A strut props a folding treadmill deck, and this is the fitting at its upper end. The strut is 20 x 20 mm steel tube, and the fitting is welded square across its end. The deck rail above is 20 mm wide and 40 mm high. Under the rail is a lug, 14 mm in diameter and 20 mm long, with its axis across the rail and 7 mm below the underside; take that axis as datum. In use the strut meets the rail at 27.6 degrees, and an M8 stud passes through fitting and lug into a weld nut (DIN 929) on the fitting's inboard side.

For folding, the stud comes out and the fitting slides along the rail, pressed up by a spring. It must stay astride the rail, and on the way back its holes should come level with the lug by themselves. The strut carries up to 930 N lengthwise. 30,000 a year.

Staying astride the rail calls for a clevis. I fold it from 2.5 mm steel in a progressive die, with 20.8 mm between the legs, so it slides with 0.4 mm a side.

The holes for the stud are 16 mm from the back of the web, and the legs run 13 mm beyond them. At the holes the legs widen to 46 mm. With the strut at 27.6 degrees, their upper corners then overlap the rail's sides by about 17 mm, and the clevis can't slip off sideways.

The web is narrower, 30 mm. That width is chosen so that its inner edge touches the rail's underside exactly when the holes lie 7 mm below it. The spring's pressure therefore lines them up with the lug.

The outboard hole is 8.5 mm, and under 930 N the stud bears on that leg with 930 / (2 x 8 x 2.5) = 23 MPa. The weld nut sits on the flat outside of the inboard leg. Its centring collar is 10.5 mm across and couldn't enter a second 8.5 mm hole, so the inboard hole is 10.5 mm; that leg takes its half of the load through the nut. A 5 mm hole in the web locates the strip in the die.

The model, in OpenSCAD:

```openscad
/*
Support eye. A clevis that straddles the left rail, and slides along it as the deck folds.

The origin is the middle of the web's outer face, where the strut (the brace) is welded on.
x runs across the rail and z up along the strut; the lug's axis lies at y = 0, z = 16.
*/

$fn = 96;
eps = 0.01;

rail_w = 20;
rail_h = 40;
sleeve_section = [14, 2.9];
slope = 9.4;
rail_top = rail_h / 2;
plate_t = 2.5;
lean = 13;
bar_h = -161;
brace_w = -64;
brace_rise = 9;
lock_s = -300;
brace_h = bar_h + brace_rise;
eye_gap = rail_w + 0.8;
eye_reach = 16;
eye_half = 23;
eye_end = 13;
eye_hole = 8.5;
nut_hole = 10.5;  // in the inboard leg, at +x, for the weld nut's collar

// The brace, in the deck's frame, as [y, z]
fold = lean - slope;
brace_pivot = [brace_w * cos(fold) - brace_h * sin(fold), brace_w * sin(fold) + brace_h * cos(fold)];
lock_at = [lock_s, -rail_top - sleeve_section[0] / 2];
brace_angle = atan2(lock_at[1] - brace_pivot[1], lock_at[0] - brace_pivot[0]);

fork_r = 2;
fork_pilot = 5;
eye_web = (sleeve_section[0] / 2 + (eye_reach - plate_t) * sin(brace_angle)) / -cos(brace_angle);  // its edge meets the rail when the holes are level
eye_top = eye_reach + eye_end;

function arc(centre, r, start, end, steps = 24) =
    [for (i = [0 : steps])
        let (a = start + (end - start) * i / steps)
        centre + r * [cos(a), sin(a)]];

// A rectangle with its two bottom corners rounded
module trough(width, r) {
    hull() {
        for (side = [-1, 1])
            translate([side * (width / 2 - r), r])
                circle(r);
        translate([-width / 2, eye_top - 1])
            square([width, 1]);
    }
}

// A U section standing on its web
module channel() {
    rotate([90, 0, 0])
        linear_extrude(100, center = true)
            difference() {
                trough(eye_gap + 2 * plate_t, fork_r + plate_t);
                translate([0, plate_t])
                    trough(eye_gap, fork_r);
            }
}

// The outline of the legs, from the web up
flare = atan2(eye_half - eye_web, eye_reach - 7);
cheek = concat(
    [[eye_web, 0], [eye_web, 7]],
    arc([eye_half - 4, eye_reach + 4 * tan(flare / 2)], 4, -flare, 0),
    arc([eye_half - 8, eye_top - 8], 8, 0, 90)
);

module cheeks() {
    rotate([90, 0, 90])
        linear_extrude(2 * eye_gap, center = true)
            polygon(concat(
                cheek,
                [for (i = [len(cheek) - 1 : -1 : 0]) [-cheek[i][0], cheek[i][1]]]
            ));
}

module eye() {
    translate([-eye_gap, 0, eye_reach])
        rotate([0, 90, 0])
            cylinder(h = 2 * eye_gap, d = eye_hole);
}

module nut_seat() {
    translate([0, 0, eye_reach])
        rotate([0, 90, 0])
            cylinder(h = eye_gap, d = nut_hole);
}

module pilot() {
    translate([0, 0, -eps])
        cylinder(h = plate_t + 2 * eps, d = fork_pilot);
}

difference() {
    intersection() {
        channel();
        cheeks();
    }
    eye();
    nut_seat();
    pilot();
}
```
